- Cradles a plastic buffer bottle on top of a post.
- Datum: centre of the post's top face. The bottle's axis runs along x; y is across it.
- Post: 18 mm in diameter, tapped M6. The cap screw comes from above, with a head 10 mm wide and 6 mm high.
- Bottle: 57 mm in diameter, axis at z = 39.5, plain cylinder only from x = -37 to 11.
- Two upright rods, 5 mm in diameter, at y = ±58.5, carry a clamping bar above the bottle. They must stand parallel, since the bar slides on them.
- Clamping: by a hand screw, about 20 N down on the bottle and up on the rods.
- Required: one a year.

The rods must stand parallel, so both seats are reamed in one setting in a solid bar of aluminium, 130 × 14 × 18 mm. They are 14 mm deep, nearly three rod diameters. A smaller hole runs on through the bar and lets the air out when the rods are bonded in. At 14 mm thick, the jaw stays on the bottle's plain part.

The vee is 60 mm wide and 8 mm deep. The bottle touches it 7.3 mm either side of the middle and centres itself.

The screw's head must not touch the bottle. Its 11 mm counterbore leaves a floor of 3 mm, so the head ends at z = 9. The vee's bottom is at z = 10 and the bottle's lowest line at z = 11. The counterbore ends 5.5 mm from the middle, inside the two lines of contact.

The part in CadQuery (millimetres):

```python
"""Vee jaw."""

import cadquery as cq

M6_CLEAR = 6.6
LEAD_IN = 0.4
HEAD_BORE = 11
JAW_L, JAW_T, JAW_H, JAW_FLOOR, VEE_W, VEE_DEPTH = 130, 14, 18, 3, 60, 8
UPRIGHT_D = 5
UPRIGHT_Y = 58.5
UPRIGHT_SEAT = 14

jaw = (
    cq.Workplane("YZ")
    .polyline([(0, 0), (JAW_L / 2, 0), (JAW_L / 2, JAW_H), (VEE_W / 2, JAW_H), (0, JAW_H - VEE_DEPTH)])
    .mirrorY()
    .extrude(JAW_T / 2, both=True)
    .copyWorkplane(cq.Workplane("XY", origin=(0, 0, JAW_H)))
    .pushPoints([(0, 0)])
    .cboreHole(M6_CLEAR, HEAD_BORE, JAW_H - JAW_FLOOR)
    .pushPoints([(0, -UPRIGHT_Y), (0, UPRIGHT_Y)])
    .cskHole(UPRIGHT_D, UPRIGHT_D + 2 * LEAD_IN, 90, UPRIGHT_SEAT)
    .pushPoints([(0, -UPRIGHT_Y), (0, UPRIGHT_Y)])
    .hole(UPRIGHT_D - 0.2)  # lets the air out when the upright is bonded in
)

result = jaw
```
